- Seals the display window of an instrument's keypad and keeps the characters readable.
- Datum: the window's middle on the keypad film's upper face, x to the right, y up, in mm.
- The window in the film is 82 x 17. Round it the film is flat from x −82.5 to 94.5 and up to y 25.5.
- Raised keys begin below y −17.7 and must stay free.
- The film has no firm backing over an opening of 88.6 x 23.6, centred on the datum, nor under the keys from y −14 down.
- The display's face lies 4.1 below the film's upper face and must not be touched.
- A finger may press anywhere with 5 N.
- The panel is wiped with 70% ethanol, in rooms of 15 to 30 °C.
- Make 800 a year.

A flat, clear sheet bonded on top of the film closes the window without a frame. PET is clear and withstands 70% ethanol, and a plain rectangle is cut with a simple steel-rule die.

The pane measures 102 x 34 mm. It overlaps the window by 10 mm at each side, 6.5 mm below and 10.5 mm above, so the bond reaches past the film's unsupported edge onto firm backing; below, that is a strip 2.2 mm wide. Its lower edge ends 2.7 mm above the raised keys.

Thickness follows from a finger on the middle. The span is 23.6 mm; taking a strip 24 mm wide and 0.5 mm thick, the stress is 5 x 23.6 / 4 / (24 x 0.5² / 6) = 30 MPa, which PET bears. The strip sinks about 5 x 23.6³ / (48 x 2800 x 0.25) = 2 mm, so it stays clear of the display 4.1 mm below. The corners have a 1 mm radius, which leaves no sharp point for a cloth to lift.

CAD program (FreeCAD, mm):

```python
"""Pane. Clear polyester, stuck over the overlay's window."""

import FreeCAD as App
import Part
from FreeCAD import Vector

SPACER_T = 0.5
PANE = (-51, 51, -15, 19)


def block(x0, x1, y0, y1, z0, z1, r=0):
    box = Part.makeBox(x1 - x0, y1 - y0, z1 - z0, Vector(x0, y0, z0))
    if not r:
        return box
    upright = [e for e in box.Edges if e.BoundBox.ZLength > (z1 - z0) / 2]
    return box.makeFillet(r, upright)


result = block(*PANE, 0, SPACER_T, 1)
Part.show(result)
```
